A ball-screw module needs a roof that keeps falling dust off its rails and guide blocks, which reach 53 mm to each side. The carriage passes round the roof, and a load plate lies across the carriage above it. Heights are from the module's underside, y from its middle, x from its motor end.

- Carriage: body top at z = 61.5, inner faces of its wings at y = ±55.5, load plate at z = 80.
- Motor plate: face at x = 12, with two 4 mm pins standing out 6 mm at y = ±16, z = 66.5.
- Tail plate: top at z = 62.8. The roof must slide off over it with the load in place.
- End cap: 3 mm thick, inner face at x = 497, holes for M3 at y = ±16, z = 66.5.
- It carries only its own weight.
- Yearly need: 300.

The roof can touch nothing between its two ends, so it has to span 485 mm on its own. A 6063-T6 extrusion with 2.3 mm walls does that: the crown slopes at its edges into short skirts, which stiffen it.

It is 107 mm wide, which covers the blocks and leaves 2 mm to each wing. Its top at z = 75 stays 5 mm under the load plate. Two ribs, 7 mm wide, run along the underside and hold the end holes, with 2 mm of metal beside an M3 thread. They reach down to z = 63, so they pass 1.5 mm over the carriage and 0.2 mm over the tail plate.

At the motor end, plain 4.2 mm holes slip over the pins; at the tail, M3 threads take the cap. Nothing has to be undone at the motor end, so the cover comes off lengthwise.

CAD program (FreeCAD, mm):

```python
"""X cover."""

import math
import FreeCAD as App
import Part
from FreeCAD import Vector

AHEAD = Vector(1, 0, 0)
BACK = Vector(-1, 0, 0)
SIDES = (1, -1)
PITCH = {3: 0.5, 4: 0.7, 5: 0.8, 6: 1.0}
DRILL_POINT = 140
LEAD_IN = 0.5
DOWEL_DEPTH = 6.5
SEAT_AXIS = 28
END_PLATE = 12
COVER_WALL, COVER_PORT, COVER_PORT_RISE, COVER_RIB, COVER_PIN_HOLE = 2.3, 16, 26.5, 3.5, 4.2  # screw ports under the cover
COVER_LINE = 0.5
COVER_CAP = 3
length, floor = 500, 12
cover_half, crown, top, eave, lip = 53.5, 40, 75, 72.5, 64
axis = floor + SEAT_AXIS
cap_at = length - COVER_CAP


def cover_holes(x):
    return [Vector(x, side * COVER_PORT, axis + COVER_PORT_RISE) for side in SIDES]


def outline(points, x):
    """A face through corners (a, b) or (a, b, radius)."""
    corners = [Vector(x, p[0], p[1]) for p in points]
    bends = []
    for i, corner in enumerate(corners):
        if len(points[i]) < 3:
            bends.append([corner])
            continue
        radius = points[i][2]
        before = (corners[i - 1] - corner).normalize()
        after = (corners[(i + 1) % len(corners)] - corner).normalize()
        angle = before.getAngle(after) / 2
        reach = radius / math.tan(angle)
        middle = corner + (before + after).normalize() * (radius / math.sin(angle) - radius)
        bends.append([corner + before * reach, middle, corner + after * reach])
    edges = []
    for i, bend in enumerate(bends):
        edges.append(Part.LineSegment(bends[i - 1][-1], bend[0]).toShape())
        if len(bend) == 3:
            edges.append(Part.Arc(*bend).toShape())
    return Part.Face(Part.Wire(edges))


def mirrored(half):
    return [*half, *[(-a, *rest) for a, *rest in reversed(half)]]


def holes(shape, places, way, profile):
    """Round holes through (diameter, depth)."""
    for place in places:
        for (d1, depth1), (d2, depth2) in zip(profile, profile[1:]):
            if depth1 == depth2:
                continue
            start = place - way * depth1
            if d1 == d2:
                cutter = Part.makeCylinder(d1 / 2, depth2 - depth1, start, way * -1)
            else:
                cutter = Part.makeCone(d1 / 2, d2 / 2, depth2 - depth1, start, way * -1)
            shape = shape.cut(cutter)
    return shape


def drill_point(d, depth):
    return [(d, depth), (0, depth + d / 2 / math.tan(math.radians(DRILL_POINT / 2)))]


def tapped(shape, places, way, size, depth):
    """A blind thread, drilled three pitches deeper."""
    core = size - PITCH[size]
    return holes(shape, places, way, [(size, 0), (size, depth), (core, depth), *drill_point(core, depth + 3 * PITCH[size])])


def cover_section():
    under, port = top - COVER_WALL, axis + COVER_PORT_RISE
    inner, outer = COVER_PORT - COVER_RIB, COVER_PORT + COVER_RIB
    rib = [(inner, under, 1), (inner, port - COVER_RIB, 2), (outer, port - COVER_RIB, 2), (outer, under, 1)]
    line = [(crown - COVER_LINE, top - COVER_LINE), (crown - 2 * COVER_LINE, top)]
    skirt = [(crown, under), (cover_half - COVER_WALL, eave - 2, 0.5), (cover_half - COVER_WALL, lip, 1), (cover_half, lip, 1)]
    roof = [(cover_half, eave, 2), (crown, top)]
    return outline(mirrored([*rib, *skirt, *roof, *line]), END_PLATE)


piece = cover_section().extrude(AHEAD * (cap_at - END_PLATE))
piece = holes(piece, cover_holes(END_PLATE), BACK,
              [(COVER_PIN_HOLE + 2 * LEAD_IN, 0), (COVER_PIN_HOLE, LEAD_IN), *drill_point(COVER_PIN_HOLE, DOWEL_DEPTH)])
piece = tapped(piece, cover_holes(cap_at), AHEAD, 3, 9)

result = piece
Part.show(result)
```
